Under the front edge of a machine table hang a mains isolator on one side and an air service unit on the other, and each needs a carrier; 24 carriers a year. Take the device's axis as datum. The carrier is welded to the back of a painted 80 mm square steel tube whose lower edge is 123 mm above that axis. The isolator has a 22 mm threaded barrel, a 60 mm round collar in front and a case 70 mm wide and 90 mm high behind. The air unit has a 60 x 44 mm base with two M4 threads, 40 mm apart on a level line through the axis. Allow for a hand pushing with 100 N on either device.

Both devices can share one plate if it carries both hole patterns: a 22.5 mm hole on the axis, and two 4.5 mm holes 20 mm to either side. The isolator's collar hides the small holes, and the air unit's base hides the large one.

The plate is laser-cut from 3 mm S235, which welds to the tube. It is 120 mm wide, which leaves 25 mm beside the isolator's case, and 230 mm high. It reaches 60 mm below the axis and 170 mm above it, so it laps the tube by 47 mm for the weld.

A push of 100 N acts 123 mm below the tube: 12,300 N mm on a section modulus of 120 x 3² / 6 = 180 mm³ gives 68 MPa, well below yield. The corners have a 10 mm radius because people reach under the table here.

The part in FreeCAD (millimetres):

```python
"""Service plate. It takes the isolator in its large hole, or the air unit on the two small ones."""

import FreeCAD as App
import Part
from FreeCAD import Vector

SERVICE_PLATE = (120, 230, 3)
BUTTON_HOLE = 22.5
SIDE_SCREWS = 40
CLEAR = {3: 3.4, 4: 4.5, 5: 5.5, 6: 6.6, 8: 9, 10: 11, 12: 13.5}
SIDES = (-1, 1)


def pair(w, h=0, x=0, y=0):
    return [(x + s * w / 2, y + s * h / 2) for s in SIDES]


def drilled(shape, d, depth, places):
    return shape.cut([Part.makeCylinder(d / 2, depth, Vector(x, y, -depth)) for x, y in places])


w, h, t = SERVICE_PLATE
plate = Part.makeBox(w, h, t, Vector(-w / 2, -w / 2, -t))
plate = plate.makeFillet(10, [e for e in plate.Edges if e.BoundBox.ZLength > t / 2])
plate = drilled(plate, BUTTON_HOLE, t, [(0, 0)])
plate = drilled(plate, CLEAR[4], t, pair(SIDE_SCREWS))

result = plate
Part.show(result)
```
